- Two of these hold a motor's mounting plate behind a mill and let it slide to tension the belt. 300 a year.
- Datum: the post's axis, halfway between two steel plates that are 150 apart.
- Each plate is 19.5 thick and has one countersunk hole on the axis, for an M10 x 35 screw.
- Two M16 x 150 jack screws point rearward, 40 above and 40 below the middle. They are put in from the front and must stand firm without the motor plate.
- Behind the post, the nuts on the jack screws come as near as 24 to the axis.
- Load: the belt's pull of 900 N and the hanging motor push the lower screw forward with up to 2,900 N and pull the upper one rearward with 2,400 N.
- Dry, dusty, indoors.

The post is a short beam between two plates, loaded by a couple from the jack screws. Bright C45 bar, 30 mm square, keeps its sides as bought; its ends are milled to 150 mm so that both plates sit parallel.

Each end has a blind M10 thread 18 mm deep; the plate's screw reaches 15.5 mm into it. The two M16 threads go right through, so each jack screw is held over 30 mm and stands by itself.

The weakest section is at the lower M16 hole, where 14 mm of the width remains. The reaction at the lower plate is about 1,660 N, and 35 mm up it makes 58 N m. Over 14 x 30² / 6 = 2,100 mm³ that is 28 MPa. The rear face lies 15 mm behind the axis, which leaves 9 mm to the nuts. The post is blackened against rust.

The model, in build123d:

```python
"""Motor post."""

import math
from build123d import *

CHAMBER_H = 150
POST_THREAD = 18
MOTOR_POST_W = 30
JACK_PITCH = 80
SIDES = (-1, 1)
PITCH = {3: 0.5, 4: 0.7, 5: 0.8, 6: 1, 8: 1.25, 10: 1.5, 12: 1.75, 16: 2, 18: 1}
M10 = 10
M16 = 16
AFT = (0, 1, 0)
CUT = Mode.SUBTRACT


def tan(degrees):
    return math.tan(math.radians(degrees))


def at(origin, z_dir=(0, 0, 1), x_dir=None):
    """A place with its z along z_dir."""
    return Plane(origin, x_dir or ((0, 1, 0) if abs(z_dir[0]) == 1 else (1, 0, 0)), z_dir).location


def turned(*profile):
    """A round piece from its (radius, z) profile."""
    with BuildPart() as piece:
        with BuildSketch(Plane.XZ):
            Polygon(*profile, align=None)
        revolve(axis=Axis.Z)
    return piece.part


def tap_drill(d):
    return round(d - PITCH[d], 1)


def blind_hole(d, depth, drill, drilled):
    """A hole under z = 0, tapped or reamed to d, that ends in the drill's point."""
    return turned((0, 0), (d / 2, 0), (d / 2, -depth), (drill / 2, -depth), (drill / 2, -drilled), (0, -drilled - drill / 2 * tan(20)))


def tapped_hole(d, depth):
    return blind_hole(d, depth, tap_drill(d), depth + 3 * PITCH[d])


def post_ends(places):
    return [at((*p, s * CHAMBER_H / 2), (0, 0, s)) for p in places for s in SIDES]


with BuildPart() as piece:
    Box(MOTOR_POST_W, MOTOR_POST_W, CHAMBER_H)
    with Locations(*post_ends([(0, 0)])):
        add(tapped_hole(M10, POST_THREAD), mode=CUT)
    with Locations(*[at((0, 0, s * JACK_PITCH / 2), AFT) for s in SIDES]):
        Hole(M16 / 2)

result = piece.part
```
